- Needed: 240 a year, for pallet-lifting towers.
- Job: holds a vertical roller track to a post, so that the track can be set straight and later removed. The rollers' path must stay free of holes and heads.
- The track is a steel channel 65 mm wide, 30 mm deep and 6 mm thick, its back toward the post.
- Datum: the post's inner face, and the axis of an M12 thread in it. The channel's back stands 2 mm off that face, on shims. Its rear flange ends 15 mm in front of the axis; the post ends 20 mm behind it.
- A moving plate passes 47 mm from the post's face.
- Load: a roller pushes the channel forward or back with up to 2.8 kN, at any height. The middle of the roller's face runs 22 mm from the post's face.
- Dry hall with wood dust.

Screws through the channel would put heads in the rollers' way, so the fixing moves outside it. The lug is a block welded to the rear flange, flush with the channel's back, so that one shim can support both.

It is 30 mm flat bar, 12 mm thick, sawn to 50 mm. Half of 30 is 15, which puts the hole exactly on the thread's axis when the lug touches the flange, and the block still ends 5 mm inside the post's edge. The 13.5 mm hole lets the track move 0.75 mm either way before the screw is tightened.

A single weld along the lug's inner edge is too weak. Spread over 50 mm of 3 mm throat, 2.8 kN is only 19 MPa, but the roller pushes 7 mm beyond that weld. When it pushes back, these 20 N m bend the throat (50 x 3² / 6 = 75 mm³) with about 260 MPa and pull its root open at every pass, so it would crack in time. The lug as drawn lacks the bevel for a second weld: before it is made, it needs one of 5 mm along the 50 mm edge where the flange meets the channel's back. Welded there too, ground flush and closed at both ends, it takes the 20 N m as two forces of 2 kN, 10 mm apart. The inner weld then bears 4.8 kN, or 32 MPa. Friction under one M12 screw should hold about 4.5 kN, which is still to be tested. The screw's head ends 21.5 mm from the post, leaving 25.5 mm to the moving plate. S355 matches the channel, and both are hot-dip galvanised.

CAD program (CadQuery, mm):

```python
"""Guide lug. The face at z = 0 lies on the shims, 2 mm off the post's face; z points away from the post and x to the rear, and the origin is on the thread's axis."""

import cadquery as cq

CLEAR = {3: 3.4, 4: 4.5, 5: 5.5, 6: 6.6, 8: 9, 10: 11, 12: 13.5, 16: 17.5}
GUIDE_LUG_W = 30
GUIDE_LUG_H = 50
GUIDE_LUG_T = 12

result = (
    cq.Workplane("XY")
    .rect(GUIDE_LUG_W, GUIDE_LUG_H)
    .circle(CLEAR[12] / 2)
    .extrude(GUIDE_LUG_T)
)
```
